Customers should be able to drop our rotary table onto a milling machine and have it lie parallel to the machine's T-slots without clocking it. Two identical keys under the base do this, so we need 80 a year.

The machine's slot is 18 H8 wide. The base's sole has two seats on its centre line, 310 mm apart. Each is 18 mm wide, 35 mm long and 6 mm deep, with 4.5 mm corner radii and an M6 threaded hole, 14 mm deep, in the middle.

The table weighs over 200 kg and arrives by crane, so the keys get knocked against the machine. If its bolts ever slipped, 2.5 kN of cutting force acting up to 431 mm from the front key, with the platen tilted, would put 2.5 × 431 / 310 = 3.5 kN on the rear one. They sit in coolant.

The key has to fit the slot closely and survive being lowered onto a machine table. It is milled from flat C45 bar, hardened, and ground to 17.98 mm wide. In a slot of exactly 18 mm that leaves 0.02 mm of play, and the 18 mm seat leaves as much again. Together that is 0.04 mm, or 27 seconds of skew over 310 mm.

It is 25 mm long because the seat's rounded corners leave only 26 mm of straight side. The key's own corners can then stay square.

Of its 11 mm height, 6 mm fills the seat and 5 mm enters the slot. A 0.5 mm chamfer round the lower end leads it in. The remaining flank carries 3.5 kN / (4.5 × 25) mm² = 31 N/mm².

An M6 cap screw holds it. The 11 mm counterbore is 6.5 mm deep, so the head stays below the face, with 4.5 mm of steel under it. The counterbore's floor has a 0.5 mm corner radius, since a sharp corner could crack in hardening.

The part in CadQuery (millimetres):

```python
"""Locating key. Tenon for an 18 H8 table slot, DIN 650.

Drawn upside down: z = 0 lies on the floor of the base's seat, and z runs down into the slot.
"""

import cadquery as cq

SNUG = 0.02  # locating play, off the shaft
CLEAR = {5: 5.5, 6: 6.6, 8: 9, 10: 11, 12: 13.5}
COUNTERBORE = {5: 9.5, 6: 11, 8: 14, 10: 18, 12: 20}
HARD_CORNER = 0.5  # inside corners of hardened pieces
SLOT_W = 18
TENON_L = 25
TENON_H = 11
TENON_GRIP = 4.5

key = (
    cq.Workplane("XY")
    .box(SLOT_W - SNUG, TENON_L, TENON_H, centered=(True, True, False))
    .faces(">Z")
    .edges()
    .chamfer(0.5)
    .faces(">Z")
    .workplane()
    .cboreHole(CLEAR[6], COUNTERBORE[6], TENON_H - TENON_GRIP)
)

# floor of the counterbore
key = (
    key.edges("%CIRCLE")
    .edges(cq.selectors.RadiusNthSelector(-1))
    .edges("<Z")
    .fillet(HARD_CORNER)
)

result = key
```
